Outdoor pivot, 3,000 a year. It joins the lower end of a fuse tube to a folding brass link, and must turn freely after years without movement.

The tube's end has two brass lugs, 24 mm over their outer faces and 12.6 mm apart. The link's arm between them is 12 mm wide. All holes are 6.1 mm. Nothing may squeeze the lugs together, or the fuse won't drop open, and the pin has to come out again for repair with hand tools.

The steady load is about 110 N across the pin. A heavy fault kicks the tube, and up to 2.3 kN then passes from the lugs to the arm for an instant.

Free movement rules out a bolt and nut, which could be overtightened. A plain 6 mm pin with a clip at each end holds itself and squeezes nothing: the clips stand 0.2 mm off the lugs on each side.

The grooves are 4 mm across, for standard clips 0.7 mm thick, and 1.5 mm of pin remains outside each. That makes it 28.9 mm long, with 0.3 mm chamfers to enter the holes. The clips come off with a screwdriver.

It is turned from stainless 304, since rust would seize it.

In a fault the pin is in double shear: 2,300 / (2 × 28.3) = 41 MPa. Bending is harsher. Taken as a simple beam, 1,150 N × 6.15 mm over a modulus of 21 mm³ gives about 330 MPa. That is above the yield of soft 304, so the bar must be cold drawn, and the fault test has to confirm the pin stays straight.

The model, in CadQuery:

```python
"""Toggle pin."""

import cadquery as cq

PIN_CLIP = (4, 9, 0.7)
CLIP_PLAY, PIN_FLOAT, PIN_END = 0.05, 0.2, 1.5
PIN_D = 6
LUG_W = 24


def clip_groove(d, clip):
    """What is turned off a shaft of diameter d for a clip that stands on z = 0."""
    return make_washer(clip[0], d, clip[2] + CLIP_PLAY)


def make_washer(bore, outside, t):
    return cq.Workplane("XY").circle(outside / 2).circle(bore / 2).extrude(t)


grip = LUG_W

groove = clip_groove(PIN_D, PIN_CLIP).translate((0, 0, grip / 2 + PIN_FLOAT))
pin = (
    cq.Workplane("XY")
    .circle(PIN_D / 2)
    .extrude(grip / 2 + PIN_FLOAT + PIN_CLIP[2] + CLIP_PLAY + PIN_END, both=True)
    .faces("<Z or >Z")
    .edges()
    .chamfer(0.3)
    .cut(groove)
    .cut(groove.mirror("XY"))
)

result = pin
```
